This part holds the steering servo of a patrol robot between two upright steel plates of the welded frame. The datum is the servo's axis, at the underside of its flange.

The uprights' inner faces are 56 to either side of the axis. Each has windows 170 wide above and below, which leave a solid band from 11 below the datum to 14 above it. The servo stands on top and weighs 2.6 kg. Its flange is 90 across, with a spigot 64 in diameter and 8 long pointing down, and four M5 threads on a 79 circle at 45 degrees to the uprights. A steering arm turns 18 below the datum. Suspension arms begin 104 from the axis along the uprights. Peak torque is 50 N m in both directions, with 435 N from the tie rods. Spray gets in. One per robot, 100 a year.

The servo's torque has to go into both uprights without twisting the mount. A flat plate that spans the 112 gap does it: 50 N m across 112 mm is about 450 N along each welded edge. Half of the tie rods' 435 N adds to that on the edge nearer to them: 446 + 218 = 664 N, which is little for a weld 160 long.

I cut it by laser from 4 mm S235, 160 x 112. The 160 edges lie on the solid bands between the windows and stay 24 clear of the suspension arms. A 64.3 hole centres the spigot. Four 5.5 holes on the 79 circle take M5 screws from below. At 4 mm thick, the plate leaves 14 above the steering arm, so the 5 mm screw heads pass with 9 to spare. Each screw sees 50 / (4 x 0.0395) = 316 N from the torque and 435 / 4 = 109 N from the tie rods, at 45 degrees to each other on the worst screws: 400 N together, which is small for M5. There are 4.6 mm of metal between spigot hole and screw holes. A bent bracket would add flexible corners between servo and frame, so the plate stays flat. Once welded in, it is painted with the frame against the spray.

CAD program (build123d, mm):

```python
"""Servo plate."""

import math
from build123d import *

CLEAR = {3: 3.4, 4: 4.5, 5: 5.5, 6: 6.6, 8: 9}  # clearance holes by thread
PLATE = 4
BULKHEAD_GAP = 112
SERVO_PILOT = 64
SERVO_PCD = 79
UNDER = (Align.CENTER, Align.CENTER, Align.MAX)


def sin(degrees):
    return math.sin(math.radians(degrees))


def cos(degrees):
    return math.cos(math.radians(degrees))


def ring(diameter, count, start=0):
    return [(diameter / 2 * cos(start + 360 * k / count), diameter / 2 * sin(start + 360 * k / count)) for k in range(count)]


def drill(plane, points, diameter, depth):
    """Holes in the part being built, from plane inward."""
    with Locations(*[(plane if isinstance(plane, Location) else plane.location) * Pos(*p) for p in points]):
        Cylinder(diameter / 2, depth, align=UNDER, mode=Mode.SUBTRACT)


with BuildPart() as plate:
    Box(160, BULKHEAD_GAP, PLATE, align=UNDER)
    drill(Plane.XY, [(0, 0)], SERVO_PILOT + 0.3, PLATE)
    drill(Plane.XY, ring(SERVO_PCD, 4, 45), CLEAR[5], PLATE)

result = plate.part
```
